Six leads leave a dry electronics housing through this end cap, at depths down to 150 m (15 bar). We build 60 a year.

All positions count from the housing's axis. The tube's bore is 87 mm, its outside 93 mm. The cap rests on a deck 47 mm below the axis, inside a foam arch of 97 mm diameter; the flange may be 13.5 mm thick, as a side plate stands 46 mm from its inner face, and a plug is 26.5 mm high and needs 6 mm more to come off. A mounting bracket, 28 mm wide, covers the outer face up to 17 mm below the axis, with two M4 screws at ±7 mm, 25 mm below.

The sockets are 7/16-20 with 8 mm of thread, and seal under an 18 mm flange on a flat face. Each plug has a 17 mm sleeve turned by fingers, and an 11 mm elbow from which its 5 mm lead runs level toward the bow, 22 mm off the face, past the other plugs. Wires need room behind. A board tray hangs inside on two M3 screws at ±10 mm, 6 mm above the axis. Add an M4 earth stud inside and a zinc anode outside, with a 16 mm hexagon and 6 mm M5 stud.

Six sockets and their wires set the layout. I turn the cap from 6061-T6 and hollow the 16 mm spigot to 77 mm, which gives the wires room and leaves a 12 mm end wall. As a disc simply supported on the tube's end, 45 mm from the axis, that wall sees 1.24 x 1.5 x 45² / 12² = 26 MPa; the port holes raise this locally, but the alloy yields at about 240 MPa.

The ports form a ring round the central anode and miss the bracket by at least 1 mm. Neighbours are 22 mm or more apart, so 5 mm stays between the 17 mm sleeves. Their heights differ by 10 mm or more, so each lead passes the next elbow with at least 2 mm to spare.

Two 3 mm O-rings seal the 86.9 mm spigot. Under their grooves the hollowed wall is still 2.6 mm thick. The screw holes for tray, earth, bracket and anode are blind, with at least 1.8 mm of metal beyond each drill point, so they can't leak. The threads and seats of both the earth stud and the anode are masked from the anodising, which would otherwise insulate the zinc from the cap, so that it couldn't protect it. The anode's masked seat is 14 mm across, so its 16 mm hexagon covers all the bare metal. The flange is 96 mm across and has a small flat that rests on the deck.

The part in OpenSCAD (millimetres):

```openscad
/* Connector cap.

The housing's axis is z, which points outward from the flange's inner face; y is up and x points aft.
Only DECK_Z, DECK_TOP and POD_Z are heights in the vehicle, from the middle of its side plates. */

$fn = 96;
eps = 0.01;

PITCH = [[2, 0.4], [3, 0.5], [4, 0.7], [5, 0.8], [6, 1], [8, 1.25]];
SIDES = [-1, 1];  // either side of the axis
SHEET = 12.7;
DECK_Z = 12;
DECK_TOP = DECK_Z + SHEET / 2;
DECK_POCKET = 6;
PORT_D = 11.11;
ANODE_STUD = 6;  // the anode's thread, and a seat 14 across under its hexagon, are masked from the anodising: the zinc must touch bare metal
GROOVE = [4, 2.4];  // O-ring cord of 3: width and depth of its groove
POD_BORE = 87;
LID_D = 96;
LID_T = 12;
LID_FLAT = 47;
LID_SPIGOT = 16;
LID_RINGS = [-5, -11.5];
LID_POCKET = 77;
POD_Z = DECK_TOP - DECK_POCKET + LID_FLAT;
LEAD_PORTS = [
    [0, 32],     // beacon
    [24, 21],    // camera
    [-30, 11],   // port
    [32, 0],     // vertical
    [-30, -11],  // sonar
    [24, -21],   // grabber
];
FOOT_SCREWS = [[-10, 6], [10, 6]];
CLEAT_SCREW = 7;
CLEAT_OUT = 16;
EARTH_STUD = [0, -17, 0];  // inside the cap; the stud's thread and seat are masked from the anodising

// Size and depth of the hole that is drilled for a blind thread.
function tap_drill(d, depth) =
    let (pitch = lookup(d, PITCH))
    [round(10 * (d - pitch + 0.02)) / 10, depth + 2 * pitch];

// The room of a blind tapped hole under z = 0, with its drill's point.
module tapped(d, depth) {
    drill = tap_drill(d, depth);
    core = drill[0];
    deep = drill[1];
    rotate_extrude()
        polygon([
            [0, 1], [d / 2, 1], [d / 2, -depth], [core / 2, -depth],
            [core / 2, -deep], [0, -deep - 0.3 * core]
        ]);
}

// The section of an O-ring's groove in a spigot that enters this bore.
module ring_groove(bore, z) {
    width = GROOVE[0];
    depth = GROOVE[1];
    translate([bore / 2 - depth, z - width / 2])
        square([depth + eps, width]);
}

module pod_cap() {
    spigot_r = (POD_BORE - 0.1) / 2;
    lid_r = LID_D / 2;
    difference() {
        rotate_extrude($fn = 360)
            difference() {
                polygon([
                    [0, -LID_SPIGOT],
                    [spigot_r - 0.8, -LID_SPIGOT], [spigot_r, -LID_SPIGOT + 0.8],
                    [spigot_r, 0], [lid_r, 0],
                    [lid_r, LID_T - 1], [lid_r - 1, LID_T],
                    [0, LID_T]
                ]);
                for (z = LID_RINGS)
                    ring_groove(POD_BORE, z);
            }
        // the foot
        translate([-LID_D / 2, -LID_FLAT - 5, -eps])
            cube([LID_D, 5, LID_T + 2 * eps]);
        for (s = SIDES)
            translate([s * CLEAT_SCREW, DECK_TOP + CLEAT_OUT - POD_Z, LID_T])
                tapped(4, 6.5);
    }
}

difference() {
    pod_cap();
    for (p = LEAD_PORTS)
        translate([p[0], p[1], -1])
            cylinder(d = PORT_D, h = LID_T + 2);
    translate([0, 0, LID_T])
        tapped(5, ANODE_STUD + 1.3);
    translate([0, 0, -LID_SPIGOT - eps])
        cylinder(d = LID_POCKET, h = LID_SPIGOT + eps, $fn = 360);
    for (p = FOOT_SCREWS)
        translate(p)
            rotate([180, 0, 0])
                tapped(3, 6.5);
    translate(EARTH_STUD)
        rotate([180, 0, 0])
            tapped(4, 7.5);
}
```
